- Return drum at the upper end of a pouch conveyor.
- Runs on a fixed 8 mm stainless axle between side plates 84 mm apart. The axle leans 45° from level; an M4 screw through a 4.5 mm hole in each plate holds it.
- Carries an endless elastic belt, 70 mm wide and 1 mm thick. The driven drum at the other end, 410 mm away, is 24 mm across, and both belt runs should be parallel.
- Belt pull up to 100 N in all; about 60 rpm.
- No lubricant, since pouches pass close by. Some tablet dust.
- 150 a year.

Without grease or ball bearings, the drum must be its own bearing. Acetal runs dry on stainless steel, and the load is light: 100 N on 8 x 83 mm is 0.15 MPa, at 0.025 m/s.

It is turned from bar to 24 mm at its middle, like the driven drum, so the belt runs stay parallel. The bore is 8.2 mm. The length of 83.4 mm leaves 0.6 mm of end play between the side plates. The rims have 0.5 mm chamfers.

The surface has a crown of 0.3 mm: 24 mm across over the middle 28 mm, tapering to 23.4 mm at both ends. A plain cylinder is simpler to turn, but it doesn't steer the belt, which can drift about 7 mm to either side before the plates stop it. Both drums must be mounted parallel, but that isn't enough. The screws have 0.25 mm of play to each side, so the axle can stand 0.5 mm out of line over its 84 mm, and it leans as well. On a plain drum the belt would creep to one plate and rub there; the crown draws it back toward the middle.

The part in OpenSCAD (millimetres):

```openscad
// Idler drum.

$fn = 96;

CONVEYOR_HALF = 42;
DRUM_D = 24;
AXLE_D = 8;
// steers the belt: its height on the radius, the width of its flat middle
CROWN = 0.3;
CROWN_FLAT = 28;

bore = AXLE_D + 0.2;
half = CONVEYOR_HALF - 0.3;
rim = DRUM_D / 2 - CROWN;
flat = CROWN_FLAT / 2;
chamfer = 0.5;

module roller() {
    rotate_extrude()
        polygon([
            [bore / 2, -half],
            [rim - chamfer, -half],
            [rim, -half + chamfer],
            [DRUM_D / 2, -flat],
            [DRUM_D / 2, flat],
            [rim, half - chamfer],
            [rim - chamfer, half],
            [bore / 2, half]
        ]);
}

roller();
```
